Design the vacuum vessel of a benchtop plasma cleaner, 300 a year: a 10 MHz coil round it lights a glow inside, and it may shed no metal or plastic onto samples 100 wide and 70 tall, which lie on a tray 140 wide, 160 long and 3 thick. Measured back from its open rim, which meets a door seal of 159 mean diameter under 2.0 kN of air load, soft pads hold a tube of 162 ± 1.7 at 31.5 to 37.5 and 157.5 to 163.5, an adjustable bush bears on the closed end at 208.3 on a 26 mm circle, and a 12.7 hose grips the last 24 before 255.5. It bears 1 bar from outside at about 60 °C, passes 23 L/min to the pump, and draws out forward past an open door 85 from its axis.

The wall must let the coil's field in, and metal would shield it. Borosilicate does, stands the warmth and sheds nothing. Heavy tube is closed and given its stub on a glass lathe, annealed, and ground flat at the rim.

The bore is 152. The tray rests with its top 26.6 below the axis, which leaves √(76² − 50²) + 26.6 = 83.8 above the edges of a part 100 wide. The straight length of 165 takes the tray and both pads.

With a 5 mm wall, hoop stress is 0.101 × 162 / (2 × 5) = 1.6 MPa. The end is domed to 130 radius, for 0.101 × 130 / (2 × 5) = 1.3 MPa in the crown; a flat end would bend with 0.75 × 0.101 × 76² / 5² = 17.5 MPa.

The rim is thickened to 166, which centres its face on the seal and still passes the door with 2 to spare. The stub is 12.7 outside and 8.5 in bore.

The part in CadQuery (millimetres):

```python
"""Chamber. The ground rim is z = 0; the dished end runs out into the pump stub."""

from math import atan2, cos, degrees, radians, sin, sqrt
import cadquery as cq

DOOR_X = 118
RIM_GAP = 0.5
BORE, CHAMBER_L, GLASS_T = 152, 165, 5
CHAMBER_R = BORE / 2 + GLASS_T
CROWN_R, KNUCKLE_R, NECK_R = 130, 30, 5
DOME_H = CROWN_R - sqrt((CROWN_R - KNUCKLE_R) ** 2 - (CHAMBER_R - KNUCKLE_R) ** 2)
RIM_X, STUB_X = DOOR_X - RIM_GAP, -138
STUB_D = 12.7
STUB_BORE = 8.5
RIM_EDGE = 0.4
RIM_D, RIM_L, RIM_RUN_OUT = 166, 4, 12  # the rim is thickened and tooled to size, whatever the tube's; its flat is 6 wide


def polar(r, angle):
    return r * cos(radians(angle)), r * sin(radians(angle))


def chamber_profile(inset, stub_r):
    """The glass's outer or inner face from rim to stub: (r, z), and for an arc also a point on it."""
    crown, knuckle, neck = CROWN_R - inset, KNUCKLE_R - inset, NECK_R + inset
    centre = CHAMBER_L + DOME_H - CROWN_R
    turn = degrees(atan2(CHAMBER_L - centre, CHAMBER_R - KNUCKLE_R))
    neck_z = centre + sqrt((crown + neck) ** 2 - (stub_r + neck) ** 2)
    end = degrees(atan2(neck_z - centre, stub_r + neck))

    def arc(r, z, radius, start, stop):
        return tuple(c + o for a in (stop, (start + stop) / 2) for c, o in zip((r, z), polar(radius, a)))

    rim = [(CHAMBER_R - inset, 0)] if inset else [(RIM_D / 2, 0), (RIM_D / 2, RIM_L), (CHAMBER_R, RIM_RUN_OUT)]
    return [*rim, (CHAMBER_R - inset, CHAMBER_L), arc(CHAMBER_R - KNUCKLE_R, CHAMBER_L, knuckle, 0, turn),
            arc(0, centre, crown, turn, end), arc(stub_r + neck, neck_z, neck, end + 180, 180), (stub_r, RIM_X - STUB_X)]


def turned(profile):
    """The solid of revolution between a profile and the z axis."""
    outline = cq.Workplane("XZ").moveTo(0, 0)
    for p in profile:
        outline = outline.threePointArc(p[2:], p[:2]) if len(p) == 4 else outline.lineTo(*p)
    return outline.lineTo(0, profile[-1][1]).close().revolve(360, (0, 0, 0), (0, 1, 0))


result = (
    turned(chamber_profile(0, STUB_D / 2))
    .cut(turned(chamber_profile(GLASS_T, STUB_BORE / 2)))
    .faces("<Z").edges().chamfer(RIM_EDGE)
)
```
